Outer cover for the right flank of an instrument housing, taken off for service. It carries no load beyond a hand leaning on it.

Datum: x 0 at the base's right edge, positive outward; y to the rear from the instrument's centre; z from the bench.

- Stands on the base at z 74, flush with x 0; the next cover starts at z 385.3.
- Covers an 8 mm upright whose outer face is at x −4.5, from y 103.7 to 295.5. Screw heads rise 2.75 mm from that face.
- M4 threads in the upright's rear edge: x −8.5, z 90, 240 and 370. The back panel's inner face is at y 297, and its screws use the same threads.
- The housing's front face is at y 102. There the cover must also hide the edge of an inner wall at x −40 to −38.5.
- The housing holds 230 V mains, so the cover must be earthed. It has no earth strap: its screw joints do this and must be free of paint. The upright is bare aluminium and earthed.
- Yearly need: 300.

A wrap-round cover can share the back panel's screws and show none of its own. It is 1.5 mm DC01 steel, laser-cut, folded twice and powder-coated.

The rear flange is 20 mm wide and fills the 1.5 mm gap between upright and back panel. Three 4.5 mm holes in it let the panel's screws clamp both. The flange's whole flat is masked on both faces before coating, so that bare steel is clamped to the bare upright and earths the cover. Bare spots round the holes alone wouldn't do: the coat beside them would hold the steel off the upright. At the front, a 40 mm flange passes in front of the upright and reaches the inner wall, so it closes the front strip and hides that wall's edge. It has no screw; only the sheet's stiffness holds the front.

The flat side's inner face lies at x −1.5. That leaves 3 mm to the upright, enough for the 2.75 mm screw heads. The cover ends at z 384.7, which leaves a 0.6 mm joint below the next one. The blank is brushed before folding so that hands meet no sharp edge.

The part in build123d (millimetres):

```python
"""Right side."""

from functools import cache
from build123d import *

UP = (0, 0, 1)
RIGHT = (1, 0, 0)
REAR = (0, 1, 0)
CUT = Mode.SUBTRACT


def grid(us, vs):
    return [(u, v) for u in us for v in vs]


def span(ends):
    return ends[1] - ends[0]


CLEAR = {1.6: 1.8, 2: 2.4, 3: 3.4, 4: 4.5, 5: 5.5, 6: 6.6}
THIN = 1.5
PLATE = 8
HALF = 400
BACK_Y = 298.5
BASE_TOP = 74
HOUSE_Y = 102
SEAM_Z = 385
FRAME_HALF = 407.5
RAIL_THICK = 12
RAIL_INSIDE = FRAME_HALF - RAIL_THICK
UPRIGHT_X = RAIL_INSIDE - PLATE / 2
BACK_INSIDE = BACK_Y - THIN
BACK_SCREW_ZS = (90, 240, 370)
POST_WIDTH = {-1: 24, 1: 40}


def at_y(y, spots):
    return [(u, y, v) for u, v in spots]


def seat(point, way=UP, across=None):
    """A place whose z looks along way."""
    return Location(Plane(origin=point, x_dir=across or (REAR if abs(way[0]) > 0.5 else RIGHT), z_dir=way))


def outline(*corners, mode=Mode.ADD):
    """A polygon in the sketch; a corner (u, v, r) is rounded."""
    with BuildSketch() as shape:
        Polygon(*[c[:2] for c in corners], align=None)
        for u, v, radius in (c for c in corners if len(c) == 3):
            fillet(shape.vertices().sort_by_distance((u, v, 0))[0], radius)
    face = shape.face()
    add(face if face.normal_at().Z > 0 else -face, mode=mode)


def folded(thickness, *path):
    """The section of a bent sheet that lies left of the path; the inside radius is one thickness."""
    points = [Vector(*p) for p in path]
    normals = [Vector(0, 0, 1).cross(b - a).normalized() for a, b in zip(points, points[1:])]
    near, far = [path[0]], [tuple(points[0] + normals[0] * thickness)[:2]]
    for point, before, after in zip(points[1:], normals, normals[1:]):
        radii = (2 * thickness, thickness)[::1 if before.cross(after).Z > 0 else -1]
        near.append((point.X, point.Y, radii[0]))
        far.append((*tuple(point + (before + after) * thickness)[:2], radii[1]))
    outline(*near, path[-1], tuple(points[-1] + normals[-1] * thickness)[:2], *far[::-1])


def plane_z(z):
    return Plane.XY.offset(z)


@cache
def turned(*profile):
    """A solid of revolution about z from its corners (radius, z)."""
    with BuildPart() as solid:
        with BuildSketch(Plane.XZ):
            outline(*profile)
        revolve(axis=Axis.Z)
    return solid.part


def stand(points, way, solid, mode=Mode.ADD):
    with Locations(*[seat(p, way) for p in points]):
        add(solid, mode=mode)


def hole(points, way, d, depth, lead=0, point=False):
    """Holes in the face that looks along way, with a lead-in chamfer and a drill's point if wanted."""
    mouth = [(d / 2 + lead, 0), (d / 2, -lead)] if lead else [(d / 2, 0)]
    stand(points, way, turned((0, 0), *mouth, (d / 2, -depth), (0, -depth - 0.3 * d * point)), CUT)


def side_skin(side, front_flange, zs, screw_zs):
    """A cover that wraps an upright; its outer face is x = 0."""
    path = [(-side * front_flange, HOUSE_Y), (0, HOUSE_Y), (0, BACK_INSIDE), (-side * 20, BACK_INSIDE)]
    with BuildSketch(plane_z(zs[0])) as section:
        folded(THIN, *path[::side])
    extrude(section.sketch, amount=span(zs))
    hole(at_y(BACK_INSIDE, grid([side * (UPRIGHT_X - HALF)], screw_zs)), REAR, CLEAR[4], THIN)


with BuildPart() as panel:
    side_skin(1, POST_WIDTH[1], (BASE_TOP, SEAM_Z - 0.3), BACK_SCREW_ZS)

result = panel.part
```
